Each of a serving robot's three levels needs a surface for dishes, 15 kg in all, that keeps spills in and wipes clean. It lies over a 1.5 mm steel sheet, z = 0 being the sheet's underside, and on a rim whose wall ends at z = 12. From the middle of the front edge, y rearward, the rim is 424 mm wide and 442 mm deep, with corner radii of 135 mm about (±77, 95) and 200 mm about (±12, 242). An upright of 30 x 20 mm passes through at (0, 400). Five 3.5 mm screws come from below, through the rim's floor that ends at z = 4.5, at (±160, 12), (±152, 360) and (0, 425). That floor reaches 26 mm in from the rim's outside. Further in, nuts and screw ends stand up from the sheet, to z = 5 at most, at (±141, 31), (±166, 296) and (±157, 326). With 6,000 a year, one version serves every level.

Plastic alone would sag under 15 kg, so the floor only has to hand its load to the steel. I mould it in ABS, 2.5 mm thick, with eight ribs under it that reach down to the sheet. They leave no panel between them larger than about 90 x 100 mm, and the steel does the bending. The ribs are 1.2 mm thick at their lower edge and 1.5 mm at the floor, thin enough beside its 2.5 mm to keep sink marks small.

The floor lies at z = 17 and the edge at z = 27, so the basin is 10 mm deep and holds more than a litre. The upright would be a leak in it; a collar as high as the edge surrounds it. The basin's sides meet the floor in a 45 degree slope, which makes wiping easy. Towards the front the edge rises by another 8 mm.

The edge is hollow from below, so its walls stay near 2.5 mm. Five bosses stand on the rim's floor and take the screws, so no fastener shows on top.

The model, in FreeCAD:

```python
"""Tray. Heights are the brief's; the middle of the front edge lies at y = -145."""

import math
import FreeCAD as App
import Part
from FreeCAD import Vector

SIDES = (1, -1)  # the robot's left, then its right
WALL, THIN = 3, 2.5  # the rim's floor; the tray's own walls
DRAFT = math.tan(math.radians(0.6))
BOSS_D = 7.5
PILOT_D = 2.8
TRAY_X, TRAY_FRONT, TRAY_NOSE, TRAY_REAR, TRAY_FRONT_R, TRAY_REAR_R = 212, -145, -185, 297, 135, 200
TRAY_PLAN = ((TRAY_X, TRAY_NOSE, TRAY_FRONT_R), (TRAY_X, TRAY_REAR, TRAY_REAR_R), (-TRAY_X, TRAY_REAR, TRAY_REAR_R), (-TRAY_X, TRAY_NOSE, TRAY_FRONT_R))
TRAY_NOTCH = ((300, -300, 1), (300, TRAY_FRONT, 1), (-300, TRAY_FRONT, 1), (-300, -300, 1))
FRONT_CENTRE, REAR_CENTRE = (TRAY_X - TRAY_FRONT_R, TRAY_NOSE + TRAY_FRONT_R), (TRAY_X - TRAY_REAR_R, TRAY_REAR - TRAY_REAR_R)
SUPPORT_T = 1.5
RIM_H = 12
TRAY_FLOOR = 17
TRAY_H = 27
TRAY_RISE = (-112, -140, 8)
UPRIGHT_W = 30
UPRIGHT_D = 20
UPRIGHT_Y = 255
CATCH_ANGLE = 45
CATCH_SCREW_R = 118
CLIP_ANGLE = 40
CLIP_INSET = 17
CLIP_SET = 0.25  # the two side screws at the rear lie this much further in


def sin(degrees):
    return math.sin(math.radians(degrees))


def cos(degrees):
    return math.cos(math.radians(degrees))


def both(points):
    """Points on the left, and their twins on the right."""
    return [(side * p[0], *p[1:]) for side in SIDES for p in points]


def oblong(length, width, radius, x=0, y=0):
    """The corners of a rounded rectangle."""
    return [(x + u * length / 2, y + v * width / 2, radius) for u, v in ((1, -1), (1, 1), (-1, 1), (-1, -1))]


def outline(corners, inset=0, z=0):
    """Lines and tangent arcs round corners (x, y, radius) that run anticlockwise, moved in by inset."""
    turns, edges = [], []
    for k, (x, y, radius) in enumerate(corners):
        here = Vector(x, y, z)
        come = (here - Vector(*corners[k - 1][:2], z)).normalize()
        go = (Vector(*corners[(k + 1) % len(corners)][:2], z) - here).normalize()
        turn = math.atan2(come.cross(go).z, come.dot(go))
        here = here + Vector(-come.y - go.y, come.x + go.x, 0) * (inset / (1 + come.dot(go)))
        radius = radius and max(radius - inset * math.copysign(1, turn), 0.3)
        reach = radius * math.tan(abs(turn) / 2)
        middle = here + (go - come).normalize() * (radius * (1 / math.cos(turn / 2) - 1))
        turns.append((here - come * reach, middle, here + go * reach))
    for (start, middle, end), (onward, _, _) in zip(turns, turns[1:] + turns[:1]):
        if (end - start).Length > 1e-6:
            edges.append(Part.Arc(start, middle, end).toShape())
        if (onward - end).Length > 1e-6:
            edges.append(Part.makeLine(end, onward))
    return Part.Wire(edges)


def tiers(corners, *levels):
    """A drafted body: the outline at each level (height, inset), joined by straight faces."""
    return Part.makeLoft([outline(corners, inset, z) for z, inset in levels], True, True)


def prism(corners, start, end):
    return Part.Face(outline(corners, 0, start)).extrude(Vector(0, 0, end - start))


def peg(at, diameter, length, draft=DRAFT):
    """A boss or hole that widens upward from at."""
    return Part.makeCone(diameter / 2, diameter / 2 + length * draft, length, Vector(*at))


def on_front_arc(radius, angle):
    return FRONT_CENTRE[0] + radius * cos(angle), FRONT_CENTRE[1] - radius * sin(angle)


def on_rear_arc(radius, angle):
    return REAR_CENTRE[0] + radius * cos(angle), REAR_CENTRE[1] + radius * sin(angle)


TRAY_SCREWS = [
    (0, TRAY_REAR - CLIP_INSET),
    *both([on_rear_arc(TRAY_REAR_R - CLIP_SET - CLIP_INSET, CLIP_ANGLE), on_front_arc(CATCH_SCREW_R, CATCH_ANGLE)]),
]


def tray_body(notch, *levels):
    return tiers(TRAY_PLAN, *levels).cut(tiers(notch, *((z, -inset) for z, inset in levels)))


def under_crest(rise, drop):
    """All below the top edge, which rises toward the front."""
    start, end, height = rise
    top = TRAY_H - drop
    side_view = [(-250, -5, 0), (350, -5, 0), (350, top, 0), (start, top, 50 + drop), (end, top + height, 25 - drop), (-250, top + height, 0)]
    # x, y, z of the side view become y, z, x of the tray
    return prism(side_view, -250, 250).rotated(Vector(0, 0, 0), Vector(1, 1, 1), 120)


def tray_ribs(low, high):
    """Stiffening ribs under the tray's floor"""
    across = [oblong(length, 1.2, 0, 0, y) for y, length in ((-70, 340), (10, 350), (110, 350), (190, 290))]
    along = [oblong(1.2, length, 0, side * x, y) for side in SIDES for x, y, length in ((45, 70, 360), (130, 55, 320))]
    return [tiers(rib, (low, 0), (high + 1, -(high + 1 - low) * DRAFT)) for rib in across + along]


collar = oblong(UPRIGHT_W + 2, UPRIGHT_D + 2, 3, 0, UPRIGHT_Y)

hollow = tray_body(TRAY_NOTCH, (RIM_H, THIN), (40, THIN + 0.5))
hollow = hollow.common(under_crest(TRAY_RISE, THIN))
hollow = hollow.cut(tray_body(TRAY_NOTCH, (TRAY_FLOOR - THIN, 10), (TRAY_FLOOR + 2, 5.6), (40, 5)))

tray = tray_body(TRAY_NOTCH, (RIM_H, 0), (40, 0.5))
tray = tray.common(under_crest(TRAY_RISE, 0))
tray = tray.cut([tray_body(TRAY_NOTCH, (TRAY_FLOOR, 11), (TRAY_FLOOR + 3, 8), (40, 7.4)), hollow])
tray = tray.multiFuse(tray_ribs(SUPPORT_T, TRAY_FLOOR - THIN)).removeSplitter()
tray = tray.fuse(tiers(collar, (TRAY_FLOOR - 1, -THIN), (TRAY_H, -2))).removeSplitter()
tray = tray.cut(tiers(collar, (0, -0.3), (TRAY_H, 0)))
tray = tray.multiFuse([peg((x, y, SUPPORT_T + WALL), BOSS_D, TRAY_FLOOR - SUPPORT_T - WALL - 0.2) for x, y in TRAY_SCREWS]).removeSplitter()
tray = tray.cut([peg((x, y, SUPPORT_T + WALL), PILOT_D, 10, -DRAFT) for x, y in TRAY_SCREWS])

result = tray.removeSplitter()
Part.show(result)
```
